A drone's spray tank is lifted out and stood on the ground, often on concrete. This foot goes under one corner, and again under the corner diagonally opposite.

- Datum: the tank's vertical axis; z = 0 at the underside of the rail described next.
- A dovetail rail runs along x, centred at y = -39.5 and ending at x = 70. At that end it is 27 mm wide at z = 0 and 11 at z = 22, measured to sharp corners; its lower edges and its end are rounded by some 5 mm, and its flanks and underside spread by 0.6° toward the axis. A round-bottomed notch, 0.8 mm deep, crosses its underside at x = 57.
- The tank's sides are at x = 84 and, near this corner, y = -71, with a chamfer of 25 by 24 mm between them. Its floor is at z = 13 near the corner and dips toward the axis.
- An outlet valve on the axis reaches down to z = -36 and must not touch the ground.
- Load: a full tank, 110 N, set down on one corner.
- Fitted by hand, without screws or glue. Crop chemicals and sun.
- 6,000 a year.

The foot reaches z = -38, which keeps the valve 2 mm off flat ground. I press it in EPDM, which stands weather and cushions the tank.

It slides on from the outside. Its dovetail slot is 0.3 mm tight on each face, and a bead snaps into the notch at x = 57. Some 14 mm of rubber beyond the rail's end stops it, flush with the tank's side.

Solid rubber would be heavy and slow to cure, so the foot is hollow from below and open toward the axis. What stands on the ground is a wall along the two outer sides and the chamfer, about 5 mm thick at the bottom and 7.6 at the top. Its roughly 350 mm² carry 110 N at 0.3 MPa. The top follows the tank's floor.

The part in CadQuery (millimetres):

```python
"""Mirrored tank foot. The brief's z = 0 is at z = 216 here; x and y are the same."""

import math
import cadquery as cq

DRAFT = 1.0
FINE_DRAFT = 0.6
TANK_BOTTOM_Z = 229
DISH = [(0, 211.5), (26, 211.5, 40), (50, 216, 50), (79, TANK_BOTTOM_Z, 12), (120, TANK_BOTTOM_Z + 1)]
TANK_LOWER, TANK_CHAMFER = (84, 72), 25
RUNNER_END, RUNNER_Y, RUNNER_Z, NOTCH_X, NOTCH_DEPTH = 70, 39.5, 216, 57, 0.8
FOOT_INSIDE, FOOT_Z = (40, 25), 178  # the feet reach 2 below the outlet valve


def tan(degrees):
    return math.tan(math.radians(degrees))


def shrunk(corners, inset):
    """A counterclockwise outline's (x, y) or (x, y, radius) corners, moved inward."""
    points = [cq.Vector(c[0], c[1]) for c in corners]
    ways = [(q - p).normalized() for p, q in zip(points, points[1:] + points[:1])]
    moved = []
    for (x, y, *radius), a, b in zip(corners, ways[-1:] + ways, ways):
        step = inset / (1 + a.dot(b))
        moved.append((x - (a.y + b.y) * step, y + (a.x + b.x) * step, *(r - inset for r in radius)))
    return moved


def contour(corners, inset=0):
    """A sketch with (x, y) or (x, y, radius) corners, moved inward by inset."""
    corners = shrunk(corners, inset)
    points = [c[:2] for c in corners]
    sketch = cq.Sketch().polygon(points + points[:1])
    for corner in corners:
        if len(corner) > 2:
            x, y, r = corner
            sketch = sketch.reset().vertices(cq.selectors.NearestToPointSelector((x, y, 0))).fillet(r)
    return sketch.reset()


def pad(corners, plane, height, draft, inset=0):
    """Raises an outline from the workplane; it narrows on the way."""
    end = contour(corners, inset + abs(height) * tan(draft))
    return plane.placeSketch(contour(corners, inset), end.moved(cq.Location(cq.Vector(0, 0, height)))).loft(ruled=True)


def level(z):
    return cq.Workplane("XY", origin=(0, 0, z))


def runner(inset):
    """A dovetail along the blow mould's pull, which comes out of the dished floor; a foot slides on at its end."""
    corners = [
        (-RUNNER_Y + 13.5, RUNNER_Z, 5 + inset / 5),
        (-RUNNER_Y + 5.5, RUNNER_Z + 22),
        (-RUNNER_Y - 5.5, RUNNER_Z + 22),
        (-RUNNER_Y - 13.5, RUNNER_Z, 5 + inset / 5),
    ]
    return (
        pad(corners, cq.Workplane("YZ"), RUNNER_END - inset, FINE_DRAFT, inset=inset - RUNNER_END * tan(FINE_DRAFT))
        .faces(">X")
        .edges("not >Z")
        .fillet(4.7 - inset * 0.8)
    )


def runner_notch():
    """A bead in the foot snaps into it."""
    return cq.Workplane("XZ", origin=(NOTCH_X, 0, RUNNER_Z + NOTCH_DEPTH - 5)).circle(5).extrude(RUNNER_END, both=True)


def above_dish():
    """All that lies over the tank's floor, which drains to the outlet from every side."""
    profile = contour(DISH + [(DISH[-1][0], 500), (0, 500)])
    return cq.Workplane("XZ").placeSketch(profile).revolve(360, (0, 0, 0), (0, 1, 0))


def corner(x, y):
    """The foot's outline, flush with the tank's corner."""
    (a, b), c = TANK_LOWER, TANK_CHAMFER
    return [(x, -y), (x, 1 - b), (a - c, 1 - b, 8), (a, c - b, 8), (a, -y)]


def make_mirrored_tank_foot():
    """A rubber shoe, flush with the tank's corner, that grips the +x end of a runner."""
    seat = above_dish().union(runner(0.3)).cut(runner_notch())
    outline = corner(*FOOT_INSIDE)
    return (
        pad(outline, level(RUNNER_Z - 3), TANK_BOTTOM_Z - RUNNER_Z + 5, DRAFT)
        .union(pad(outline, level(RUNNER_Z - 3), FOOT_Z - RUNNER_Z + 3, 2))
        .cut(pad(corner(0, 0), level(FOOT_Z), RUNNER_Z - 5 - FOOT_Z, 2, inset=6.5))
        .cut(seat)
    )


result = make_mirrored_tank_foot()
```
